The cutting head of a remote-controlled mower tilts on two hollow steel journals, each turning in an upright stand. This part is the bearing between journal and stand.

- Journal: 50 mm diameter.
- Stand: 10 mm plate, 88 mm across at the pivot, bored 58 mm.
- Beside one face of the stand is the head's arm: 5 mm away at one pivot, which must locate the head sideways, and 7 mm at the other, which floats.
- A steel washer runs against the other face at the locating pivot, so nothing may stand out there.
- The two journals sit in separately welded arms, 182 mm apart, and are not perfectly in line.
- Worst load 6.3 kN, from the lift actuator and the head's weight. Motion is 36.5 degrees, slow and occasional.
- Dust, wet grass, little care.

Quantity: 800 a year.

Slow, rare swings under load in dirt suit a plain bearing. Phosphor bronze copes with scant grease and does not rust onto the journal. At this quantity it is turned from tube, with bore and seat cut in one chucking so that they are concentric.

The bearing length is 14.5 mm, so the pressure is 6,300 / (50 × 14.5) = 8.7 MPa, modest for bronze at this speed.

A flange 5 mm thick and 66 mm across fills the gap to the arm at the locating pivot and takes its side thrust. At the other pivot the same flange leaves 2 mm of float, so one part serves both. The sleeve ends flush with the stand's far face, out of the washer's way.

The seat is 58.08 mm, a press fit, with a 0.5 mm lead-in. The bore is 50.3 mm; even if pressing closes it by the full 0.08, over 0.2 mm remains for journals that are slightly out of line.

The model, in CadQuery:

```python
"""Pivot bush."""

import cadquery as cq

STAND_T = 10
TRUNNION_D = 50
BUSH_D = 58
BUSH_FLANGE = 5

# A lathe profile (r, z), ready to revolve about z.
PIVOT_BUSH = [(TRUNNION_D / 2 + 0.65, 0), (BUSH_D / 2 + 4, 0), (BUSH_D / 2 + 4, BUSH_FLANGE), (BUSH_D / 2 + 0.04, BUSH_FLANGE), (BUSH_D / 2 + 0.04, BUSH_FLANGE + STAND_T - 0.5),
              (BUSH_D / 2 - 0.46, BUSH_FLANGE + STAND_T), (TRUNNION_D / 2 + 0.15, BUSH_FLANGE + STAND_T), (TRUNNION_D / 2 + 0.15, 0.5)]

bush = cq.Workplane("XZ").polyline(PIVOT_BUSH).close().revolve(360, (0, 0), (0, 1))

result = bush
```
